- Returns the release lever of an armrest lid and holds its hook shut.
- It sits on the lever's pin, 4 mm in diameter. All positions are from that axis.
- Lever: a seat 4.5 mm above the axis, which takes a leg between 14 and 20 mm forward.
- Case: a fixed sill 4.5 mm below the axis, from 8 to 10.5 mm forward.
- The two seats lie 11 mm apart along the pin. The lever's ears leave 24 mm between them.
- The lever swings 14° from rest, and the upper seat moves down toward the sill.
- Wanted: 8 to 20 N at the paddle's tip, 80 mm from the axis, at full swing, and a firm hold at rest. Near the low end, since the same spring resists closing the lid.
- Cabin air, -30 to 90 °C; 120,000 a year.

Two seats on opposite sides of a pin call for a torsion spring, with its coil held captive on the pin.

The seats are 9 mm apart, so the coil is 9 mm across outside and both legs leave it straight onto their seats. With 1.8 mm wire the mean diameter is 7.2 mm, and the coil clears the pin by 0.7 mm all round. Five and a half turns at 2 mm pitch bring the legs out on opposite sides, 11 mm apart, and leave a little air between turns. The legs are 11 and 19 mm long, to reach sill and lever.

Flex in the legs counts as (10 + 19) / (3π × 7.2), about 0.4 of a turn more. The rate is then 206,000 × 1.8⁴ / (64 × 7.2 × 5.9), about 795 N·mm per radian. Wound 30° when fitted and 14° more by the pull, the spring would give 7.6 N at the tip, just short of the 8 N wanted. Wound 35° when fitted, it gives 0.68 N·m, or 8.5 N. This needs a test.

Fitted, the legs lie parallel. Made that way, the spring would have no hold at rest and give only 2.4 N at full swing. So the model shows it free, with its legs 35° apart and the lever's leg raised away from the sill. Fitting winds the coil up and tightens it: free, it has 5.4 turns and a mean diameter of 7.33 mm, which become the 5.5 turns and 7.2 mm above.

The inside of the coil sees about 1,460 MPa, which asks for high-tensile spring wire. A phosphate coat protects it.

The model, in CadQuery:

```python
"""Latch spring, free, with its legs 35 degrees apart; fitted, it is wound up until they are parallel.

The pin's axis is Z, forward is -Y and up is -X; the sill's leg leaves the coil at Z = 0.
"""

import cadquery as cq

WALL = 2.5
LEVER_TOP = 7
LEVER_UNDER = LEVER_TOP - WALL
WIRE = 1.8
COIL_TURNS = 5.5
COIL_PITCH = 2
SPRING_LEGS = (11, 19)
SPRING_PRELOAD = 35
COIL_R = LEVER_UNDER - WIRE / 2
COIL_L = COIL_TURNS * COIL_PITCH

# The coil's turns and radius above are as fitted; free, the same wire makes fewer and wider turns
FREE_TURNS = COIL_TURNS - SPRING_PRELOAD / 360
FREE_R = COIL_R * COIL_TURNS / FREE_TURNS

helix = cq.Wire.makeHelix(COIL_L / FREE_TURNS, COIL_L, FREE_R)
spring = (
    cq.Workplane("XZ")
    .center(FREE_R, 0)
    .circle(WIRE / 2)
    .sweep(cq.Workplane(obj=helix), isFrenet=True)
)
for end, leg in zip(("<Z", ">Z"), SPRING_LEGS):
    face = spring.faces("%PLANE").faces(end)
    face.wires().toPending()
    spring = face.workplane().extrude(leg)  # straight on from the coil's end

result = spring
```
